Background: in a dryer unit, the main circuit board lies right above the blower. One part has to close the blower's housing and carry the board.

Datum: the blower's axis and the top of the housing's spiral wall; x right, y rear.
- The wall's inside runs 43 mm from the axis at the left, 46 mm at the rear and 49 mm at the right, with a closed front at y −79.
- The wheel, 74 mm across, has its top at −3 mm.
- The housing has screw bosses at (−42, −70), (2, −70), (−42, 38) and (44, 38), level with the wall.
- The board is 98 × 132 mm, centred at (1, −10), with its underside at +9 mm and holes over those bosses. Its solder side carries mains, and needs 5 mm of free air.
- Plugs are pushed on from above, also at its front right corner.
- Flame-retardant material; warm air; 30,000 a year.

The lid lies between mains solder joints and a warm air stream, so it is moulded in glass-filled PBT of V0 grade, which also stays stiff when warm. The fibres tend to warp a flat plate as it cools. The four screws draw this one down on the housing, except at its front right corner, which has none. If it lifts there, it leaks air and pushes the board up, so the first mouldings must be checked for a gap at that corner, and the mould corrected if there is one.

A 2.5 mm plate, 98.5 × 132 mm, covers the housing and all but a narrow strip of the board's underside, at its rear and left edges. Below it a rib, 1.6 mm wide and 1.5 mm deep, follows the inside of the spiral wall with 0.2 mm of play. It places the lid and makes the air's way out longer. It ends 1.5 mm above the wheel.

Four stand-offs, 6.5 mm high, bring the board to +9 mm and leave that much air under the solder. They stand over the housing's bosses and are bored through, so one long screw at each place clamps board and lid together. That saves four screws.

The front right corner of the board has no boss under it. A plain stud at (44, −70) props it there, so it doesn't bend when a plug is pushed on.

CAD program (CadQuery, mm):

```python
"""Scroll lid. The brief's datum lies at (-72, 262, 415) here: the blower's axis, and the top of the spiral wall."""

import math
import cadquery as cq

DRAFT = 0.6  # least draft, degrees
CHASSIS_Z, CHASSIS_T = 382, 3
FAN_AT = (-72, 262)
FAN_D = 74
SCROLL_H = 30
LID_SCREWS = ((-114, 192), (-70, 192), (-114, 300), (-28, 300))
MAIN_Z = 424


def polar(radius, degrees, about=(0, 0)):
    return about[0] + radius * math.cos(math.radians(degrees)), about[1] + radius * math.sin(math.radians(degrees))


def level(z):
    return cq.Workplane("XY", origin=(0, 0, z))


CLEAR_D = 3.3
BOSS_D = 6.4
CHASSIS_TOP = CHASSIS_Z + CHASSIS_T
LID_Z = CHASSIS_TOP + SCROLL_H


def scroll(grow, z):
    """The blower's spiral with its outlet to the front."""
    r, front = FAN_D / 2 + 3 + grow, 183 - grow
    tongue = polar(r, -72, FAN_AT)
    left, right = tongue[0] - 1.4 * grow, FAN_AT[0] + r + 9
    corner = 2 + grow
    return (
        level(z)
        .moveTo(left + corner, front)
        .lineTo(right - corner, front)
        .tangentArcPoint((right, front + corner), relative=False)
        .lineTo(right, FAN_AT[1])
        .threePointArc(polar(r + 6, 90, FAN_AT), (FAN_AT[0] - r - 3, FAN_AT[1]))
        .threePointArc(polar(r + 1.4, -126, FAN_AT), (left, tongue[1]))
        .lineTo(left, front + corner)
        .tangentArcPoint((left + corner, front), relative=False)
        .close()
    )


plate = (
    cq.Workplane("XY", origin=(-119, 180, LID_Z))
    .box(98.5, 132, 2.5, centered=False)
    .edges("|Z")
    .fillet(4)
)
rib = scroll(0, LID_Z).extrude(-1.5).cut(scroll(-1.6, LID_Z).extrude(-1.5))

top = level(LID_Z + 2.5)
boss_h = MAIN_Z - LID_Z - 2.5
bosses = top.pushPoints(LID_SCREWS).circle((BOSS_D + 0.6) / 2).extrude(boss_h, taper=1)
prop = top.center(-28, 192).circle(4 / 2).extrude(boss_h, taper=1)  # props the board's free corner
holes = level(LID_Z).pushPoints(LID_SCREWS).circle((CLEAR_D + 0.2) / 2).extrude(MAIN_Z - LID_Z, taper=DRAFT)

result = plate.union(rib).union(bosses).union(prop).cut(holes)
```
